- Makes the cooling air of a router pass through the fins of two heat sinks, not round them.
- Datum: x centre line, y rear face, z underside of the case; mm.
- Heat sinks: centred at x -100 and 30, rear ends at y 85. Fins fill 88.6 across, from z 16.5 to 41.5; below them is solid base.
- Chamber: walls at x -217.8 and 97.8, cover's underside at z 42.6.
- Circuit board: x -212 to 95, z 5 to 7. M3 fixings at x -203, -35 and 88, y 76. A foam strip already shuts the space under the board at y 81–87.
- The fans are at the rear and draw air towards them; their highest pressure is 700 Pa.
- Fitted after the heat sinks, from above. Air up to 80 °C.
- 12,000 a year.

A flat steel plate with two windows is enough. It stands 0.4 mm behind the sinks, so little air can slip out between sink and plate. Each window is 87.4 × 24 mm: it opens on the gaps between the fins and stays shut over the sink's base and the space beneath it.

The edge keeps 0.3 mm from walls, cover and board. That is small beside the 2870 mm² or so of open fin gaps, yet lets the plate drop in from above.

It is 1 mm galvanised steel, stamped, with three 10 mm wide feet bent towards the fans and screwed to the board. If the fans stalled against the whole plate, 700 Pa on about 11,000 mm² would give 8 N, acting 17 mm above the feet. That makes 136 N·mm on three feet, or 27 MPa. Cut-outs either side of each foot let it bend without tearing the plate.

The model, in CadQuery:

```python
"""Air baffle."""

import cadquery as cq

WIDTH, HEIGHT = 440, 43.6
T, BEND_R = 1, 0.8
BEND = T + BEND_R  # outside radius
RELIEF = BEND + T / 2
PLAY = 0.2
SIDE_X = WIDTH / 2 - T - PLAY  # outside of the base
INNER_X = SIDE_X - T
CEILING_Z = HEIGHT - T
FLANGE = 12
BAY_PITCH = 60
BAY_X = INNER_X - 2 * BAY_PITCH  # outside of the first bay
BOARD_Z = 5
BOARD_T = 2
TOP_Z = BOARD_Z + BOARD_T
BOARD_BOX = (-212, 95, 34, 238)
CHIPS = [(-100, 125), (30, 125)]  # packet chip, processor
BAFFLE_Y, BAFFLE_GAP, BAFFLE_FEET = 83.6, 0.3, [(x, 76) for x in (-203, -35, 88)]
CHIP_H = 3
PAD_T = 0.5
SINK_BASE = 6
SINK_H = 31
FINS = 24
FIN_PITCH = 3.8
SINK_Z = TOP_Z + CHIP_H + PAD_T


def patch(u0, u1, v0, v1):
    return (
        cq.Workplane("XZ", origin=(0, BAFFLE_Y, 0))
        .center((u0 + u1) / 2, (v0 + v1) / 2)
        .rect(u1 - u0, v1 - v0)
        .extrude(-T)
    )


y, z = BAFFLE_Y + T, TOP_Z + T

board = patch(BOARD_BOX[0] - BAFFLE_GAP, BOARD_BOX[1] + BAFFLE_GAP, 0, TOP_Z + BAFFLE_GAP)
reliefs = (
    cq.Workplane("XZ", origin=(0, BAFFLE_Y, 0))
    .pushPoints([(x, TOP_Z) for x, _ in BAFFLE_FEET])
    .rect(10 + 2 * T, 2 * RELIEF)
    .extrude(-T)
)
windows = (
    cq.Workplane("XZ", origin=(0, BAFFLE_Y, 0))
    .pushPoints([(x, SINK_Z + (SINK_BASE + SINK_H - 1) / 2) for x, _ in CHIPS])
    .rect((FINS - 1) * FIN_PITCH, SINK_H - SINK_BASE - 1)
    .extrude(-T)
    .edges("|Y")
    .fillet(2)
)
baffle = (
    patch(BAFFLE_GAP - INNER_X, BAY_X - BAFFLE_GAP, BOARD_Z, CEILING_Z - BAFFLE_GAP)
    .cut(board)
    .cut(reliefs)
    .cut(windows)
)

for x, foot in BAFFLE_FEET:
    baffle = baffle.union(
        cq.Workplane("YZ", origin=(x - 5, 0, 0))
        .moveTo(foot - 5, TOP_Z)
        .lineTo(y - BEND, TOP_Z)
        .tangentArcPoint((BEND, BEND))
        .lineTo(y, TOP_Z + T / 2 + FLANGE)
        .lineTo(BAFFLE_Y, TOP_Z + T / 2 + FLANGE)
        .lineTo(BAFFLE_Y, z + BEND_R)
        .tangentArcPoint((-BEND_R, -BEND_R))
        .lineTo(foot - 5, z)
        .close()
        .extrude(10)
    )

holes = (
    cq.Workplane("XY", origin=(0, 0, TOP_Z))
    .pushPoints(BAFFLE_FEET)
    .circle(3.4 / 2)
    .extrude(T)
)
baffle = baffle.cut(holes)

result = baffle
```
